Guests and staff operate a delivery robot at its top cover, which closes a column 412 × 480 mm with 70 mm corners. Heights are from the cover's lower edge, positions from the column's centre. It rests on a plate at 9 mm, a frame with an opening 260 mm wide from 140 mm forward to 215 mm back. The plate has M4 nuts 150 mm to either side, 65 and 170 mm back, and keyhole slots that hold 6 mm studs 90 mm to either side, 197 mm forward. The cover carries a tablet (glass 260 × 180 × 2.5 mm, case 232 × 146 × 14 mm) for a guest standing in front, a 22 mm stop switch, two 16 mm push-buttons, a 48 × 31 mm speaker, and six microphones at 32 mm pitch on a board with screws 192 mm apart. A sensing strip, 7 mm wide and 5 mm high, lies under the front edge. Half a litre spilt on top must stay out, people push with up to 100 N, and the cover must come off from outside. Quantity: 2,000 a year.

The shape splits into two zones. In front, a pod leans the glass 7° toward the guest, in a recess with 0.5 mm of play all round, where an unbroken border of double-sided tape holds it and keeps spills out. Behind it lies a tray inside a rim that rises to 75 mm, where it is 11.5 mm wide. The tray's floor falls 1° to two drilled drain holes in the rear, and switches and speaker stand on a plinth some 5 mm above that floor. The rim is hollow, so a glued tube, 12 mm outside, 10 mm inside and 30 mm long, leads each drain through it.

PC-ABS, 3 mm thick, takes the pushes, and a mould can form everything but the drain holes at once. To that end the walls of the glass's recess, 1 mm high, lean out 8° from square to the tilted glass. A square rear wall would overhang by 0.12 mm; this one leans back 1° from the vertical, and the glass's play widens to 0.64 mm at the brim. The sides lean in 4°, which frees them from the tool. Each flank has a shallow scoop.

To come off from outside, the cap has four screw bosses in the tray, 14 mm above the plate, whose screws seal on bonded washers. In front, two wells under the glass hold studs that hook into the plate as the cap slides.

The speaker grille has a seat for a membrane. The six 1.5 mm microphone ports need membranes too: they open in a level deck where water stands, and through bare ports a spill of half a litre would wet the microphones. So a self-adhesive acoustic membrane, 10 mm across and 0.4 mm thick, covers each port on the cover's inner face. It needs no seat, as the foam between cover and microphone board gives way by its thickness. It is rated IP67, for 1 m of water, while water up to the top of the rim would stand only 75 − 40 = 35 mm above the ports.

The part in CadQuery (millimetres):

```python
"""Cap."""

import math
import cadquery as cq

SIDES = (1, -1)  # right, left; the guest stands at -y. Names that end in _Z are heights above the ground under the robot; the part's own z = 0 is its lower edge
WALL, DRAFT, SHUT_OFF = 3, 1, 5  # moulded covers; where cavity and core shut on each other, they lean by SHUT_OFF
COVE = WALL / 2
CLEAR = {2.2: 2.7, 2.9: 3.4, 3: 3.4, 4: 4.5, 5: 5.5, 6: 6.6, 8: 9}  # clearance holes by screw size
PILOT = {2.2: 1.8, 2.9: 2.4}  # cored holes for tapping screws
INSERT_HOLE = 4
INSERT_L = 4
COLUMN_W, COLUMN_D, COLUMN_R = 412, 480, 70
DOOR_EDGE_Y = -186
SOFT_EDGE = (7, 5)
BROW_DROP = 0.5
CAP_Z, CAP_DECK, CAP_H, CAP_LEAN = 925, 40, 75, 4
RIM_FROM_Y, RIM_KNEE, RIM_W, RIM_LEAN = -105, (50, 62), 16, 8
POD_COVE, RIM_COVE_Y = 2, -65  # the radius of the pod's inside corners; where the hollow of the rim becomes high enough for a cove
TRAY_Y, TRAY_FOOT_Y, TRAY_FLOOR, TRAY_MIDDLE_Y = 28, 32.5, 20, 120
TRAY_FALL, DRAIN_FALL, DRAIN_AT, DRAIN = 1, 4, (134, 212), (10, 12, 30)  # the tray's floor falls to two tubes through the rear rim: bore, outside, length
SCOOP_Y, SCOOP_L, SCOOP_LEDGE, SCOOP_DEPTH = -35, 180, 26, 4  # in each flank, where the rim begins to rise
SCREEN_W, SCREEN_D, SCREEN_TILT, SCREEN_Y, SCREEN_Z = 260, 180, 7, -115, 984  # the underside of the glass
TABLET = (232, 146, 14)
CAP_STUDS = [(s * 90, -197) for s in SIDES]
CAP_SCREWS = [(s * 150, y) for y in (65, 170) for s in SIDES]
PLINTH, BUTTONS_Y, PUSH_X, SPEAKER_X = (220, 52, 6), 70, (-58, -86), 72  # the stop button stands in the tray, behind the screen
CAP_BOSS = 14
MEMBRANE = (30, 0.4)
MIC_Y, MIC_PITCH, MIC_SCREW_X, MIC_BOSS = 10, 32, 96, 4.3
ROOF_Z = 932
SHEET_T = 2

TILT = math.radians(SCREEN_TILT)
SEAT = cq.Plane((0, SCREEN_Y, SCREEN_Z - CAP_Z), (1, 0, 0), (0, -math.sin(TILT), math.cos(TILT)))


def outline(points):
    """A closed outline through (u, v) or (u, v, corner radius)."""
    corners = [p[:2] for p in points]
    shape = cq.Sketch().polygon([*corners, corners[0]])
    for u, v, radius in (p for p in points if len(p) == 3):
        shape = shape.reset().vertices(cq.selectors.NearestToPointSelector((u, v, 0))).fillet(radius)
    return shape.reset()


def level(z):
    """The plane at that height, with x and y on it."""
    return cq.Workplane("XY", origin=(0, 0, z))


def oblong(width, height, radius, at=(0, 0)):
    return cq.Sketch().push([at]).rect(width, height).reset().vertices().fillet(radius)


def column_plan(inset=0):
    return oblong(COLUMN_W - 2 * inset, COLUMN_D - 2 * inset, COLUMN_R - inset)


def profile(points):
    """A bar across the column, with that outline in y and z."""
    return cq.Workplane("YZ", origin=(-COLUMN_W / 2, 0, 0)).placeSketch(outline(points)).extrude(COLUMN_W)


def bolt_circle(diameter, count, at=(0, 0)):
    turns = [math.radians(360 * k / count) for k in range(count)]
    return [(at[0] + diameter / 2 * math.cos(a), at[1] + diameter / 2 * math.sin(a)) for a in turns]


def holes(z, points, diameter, depth):
    return level(z).pushPoints(points).circle(diameter / 2).extrude(depth)


def cones(z, points, diameter, height, draft=DRAFT):
    """Drafted round bosses or cores from that height, downwards if their own height is negative; they narrow on their way."""
    end = diameter / 2 - abs(height) * math.tan(math.radians(draft))
    way = cq.Vector(0, 0, math.copysign(1, height))
    return cq.Workplane(obj=cq.Compound.makeCompound(
        [cq.Solid.makeCone(diameter / 2, end, abs(height), cq.Vector(x, y, z), way) for x, y in points]
    ))


def seam(body, *parts):
    """The edges of the body where its parts meet: those that lie on no edge of a part."""
    old = cq.Compound.makeCompound([e for part in parts for e in part.edges().vals()])
    return body.edges().filter(lambda e: old.distance(cq.Vertex.makeVertex(*e.positionAt(0.4).toTuple())) > 1e-3)


def tray_floor(y):
    """The height of the tray's floor on the cap."""
    return TRAY_FLOOR - (y - TRAY_MIDDLE_Y) * math.tan(math.radians(TRAY_FALL))


def cap_form(inset):
    """The cap as a solid, that far under its face: a deck, a pod for the screen, and a rim that rises round a tray. What becomes an inside corner of the shell is rounded."""
    deck, top = CAP_DECK - inset, CAP_H + 5
    skyline = [(-COLUMN_D, deck), (RIM_FROM_Y, deck), (RIM_KNEE[0], RIM_KNEE[1] - inset, 2500), (COLUMN_D / 2, CAP_H - inset), (COLUMN_D / 2, top), (-COLUMN_D, top)]

    floor = [(COLUMN_D, tray_floor(COLUMN_D) - inset), (TRAY_FOOT_Y - inset, tray_floor(TRAY_FOOT_Y - inset) - inset, 4 + inset)]
    tray = (
        level(top).workplane(invert=True)
        .placeSketch(column_plan(RIM_W - inset))
        .extrude(top, taper=RIM_LEAN)
        .cut(profile([(-COLUMN_D, 0), (COLUMN_D, 0), *floor, (TRAY_Y - inset, deck, 5 - inset), (-COLUMN_D, deck)]))
        .edges("<Z").fillet(3 + inset)
    )

    scoop = (
        level(0)
        .placeSketch(oblong(SCOOP_L + inset, top + inset, 12, (0, SCOOP_LEDGE + top / 2)))
        .extrude(SCOOP_DEPTH, taper=45)
        .faces(">Z").edges().fillet(COVE + inset)
    )

    form = (
        level(0)
        .placeSketch(column_plan(inset))
        .extrude(top, taper=CAP_LEAN)
        .cut(profile(skyline))
        .edges().filter(lambda e: e.BoundingBox().zmin > deck - 1 and e.BoundingBox().xlen < 300)
        .fillet(6 - inset)
    )
    if inset:
        ahead = cq.Workplane(origin=(0, RIM_COVE_Y - COLUMN_D / 2, 0)).box(COLUMN_W, COLUMN_D, 4 * CAP_H)
        nose = form.intersect(ahead).cut(tray)
        rear = form.cut(ahead)
        rim = seam(rear.cut(tray), rear, tray).filter(lambda e: e.Center().y > RIM_COVE_Y + 1).fillet(COVE)
        form = rim.union(nose)
    else:
        form = form.cut(tray)

    for side in SIDES:
        # faces into the flank, with y up along it
        face = cq.Plane(
            (side * (COLUMN_W / 2 + 0.5 - inset), SCOOP_Y, 0),
            (0, -side, 0),
            (-side, 0, -math.tan(math.radians(CAP_LEAN))),
        )
        tool = cq.Workplane(obj=scoop.val().moved(face.location))
        scooped = form.cut(tool)
        form = seam(scooped, form, tool).fillet(COVE) if inset else scooped

    plinth = (
        level(TRAY_FLOOR - inset)
        .placeSketch(oblong(PLINTH[0] - inset, PLINTH[1] - inset, 14, (0, BUTTONS_Y)))
        .extrude(PLINTH[2], taper=35)
    )
    foot = oblong(SCREEN_W + 44 - 3 * inset, SCREEN_D + 38 - 3 * inset, 22 - inset, (0, SCREEN_Y))
    head = oblong(SCREEN_W + 6 - inset, SCREEN_D + 6 - inset, 7)
    pod = (
        level(0)
        .placeSketch(
            foot.moved(cq.Location((0, 0, deck - 1))),
            head.moved(SEAT.location * cq.Location((0, 0, 1 - 1.2 * inset))),
        )
        .loft(ruled=True)
    )
    if inset:
        form = form.union(plinth.faces(">Z").edges().fillet(COVE))
        form = form.union(pod.faces(">Z").edges().fillet(POD_COVE))
    else:
        form = seam(form.union(plinth), form, plinth).fillet(COVE)
        form = seam(form.union(pod), form, pod).fillet(POD_COVE)
    return form


BUTTONS_Z, SPEAKER_AT = CAP_Z + TRAY_FLOOR + PLINTH[2], (SPEAKER_X, BUTTONS_Y)
PUSH_BUTTONS, SPEAKER_SCREWS = [(x, BUTTONS_Y) for x in PUSH_X], [(SPEAKER_X + s * 20, BUTTONS_Y) for s in SIDES]
DRAIN_HOLE, DRAIN_RUN_OUT = DRAIN[1] + 0.1, 24  # the drill runs out in the floor, and leaves a gutter


def cap_moulding():
    roof = ROOF_Z + SHEET_T - CAP_Z
    posts = [(s * MIC_SCREW_X, MIC_Y) for s in SIDES]
    cap = cap_form(0).cut(cap_form(WALL))

    cap = cap.union(cones(48, CAP_STUDS, 14, roof - 48))  # wells under the glass
    cap = cap.cut(cones(51, CAP_STUDS, 10.2, roof + INSERT_L - 51))
    cap = cap.cut(holes(roof, CAP_STUDS, INSERT_HOLE, INSERT_L))

    for x, y in CAP_SCREWS:
        middle = tray_floor(y) - WALL / 2
        for end in (roof, roof + CAP_BOSS):
            cap = cap.union(cones(middle, [(x, y)], 10, end - middle))
    cap = cap.cut(cones(roof, CAP_SCREWS, CLEAR[4] + 0.3, CAP_BOSS, DRAFT / 2))

    brow_y = DOOR_EDGE_Y + 0.8
    brow_relief = (
        level(0)
        .center(0, (brow_y - COLUMN_D) / 2)
        .rect(2 * COLUMN_W, brow_y + COLUMN_D)
        .extrude(SOFT_EDGE[1] - BROW_DROP, taper=SHUT_OFF)
    )
    cap = cap.cut(brow_relief)

    cap = cap.cut(cones(BUTTONS_Z - CAP_Z - WALL, [SPEAKER_AT], MEMBRANE[0] + 0.5, MEMBRANE[1]))
    grille = [SPEAKER_AT, *bolt_circle(11, 6, SPEAKER_AT), *bolt_circle(22, 12, SPEAKER_AT)]
    for points, diameter in (([(0, BUTTONS_Y)], 22.3), (PUSH_BUTTONS, 16.2), (grille, 2.5), (SPEAKER_SCREWS, CLEAR[3])):  # the buttons' holes to IEC 60947-5-1
        cap = cap.cut(holes(BUTTONS_Z - CAP_Z, points, diameter, -WALL))

    lean = SCREEN_TILT + DRAFT  # of the recess's walls from square to the glass, so that the rear one, too, leaves the mould
    play = 1 + 4 * math.tan(math.radians(lean))  # 2 above the seat; on the seat it is 1
    recess = (
        cq.Workplane(SEAT).workplane(offset=2).workplane(invert=True)
        .placeSketch(oblong(SCREEN_W + play, SCREEN_D + play, 4 + play / 2))
        .extrude(2, taper=lean)
    )
    cap = cap.cut(recess)
    cap = cap.cut(level(CAP_DECK).placeSketch(oblong(TABLET[0] + 3, TABLET[1] + 3, 5, (0, SCREEN_Y + 1))).extrude(CAP_H))

    cap = cap.cut(holes(CAP_DECK, [(k * MIC_PITCH / 2, MIC_Y) for k in range(-5, 6, 2)], 1.5, -WALL))  # a membrane, 10 across, sticks behind each port
    cap = cap.union(cones(CAP_DECK - WALL, posts, 5.4, -MIC_BOSS))
    return cap.cut(cones(CAP_DECK - WALL - MIC_BOSS, posts, PILOT[2.2], MIC_BOSS + 1.2, DRAFT / 2))


def make_cap():
    cap = cap_moulding()
    fall = math.radians(DRAIN_FALL)
    for side in SIDES:
        # each bore begins level with the floor
        start = (side * DRAIN_AT[0], DRAIN_AT[1], tray_floor(DRAIN_AT[1]) + DRAIN[0] / 2)
        drain = cq.Plane(start, (1, 0, 0), (0, math.cos(fall), -math.sin(fall)))
        cap = cap.cut(
            cq.Workplane(drain)
            .workplane(offset=-DRAIN_RUN_OUT)
            .circle(DRAIN_HOLE / 2)
            .extrude(DRAIN_RUN_OUT + DRAIN[2])
        )
    return cap


result = make_cap()
```
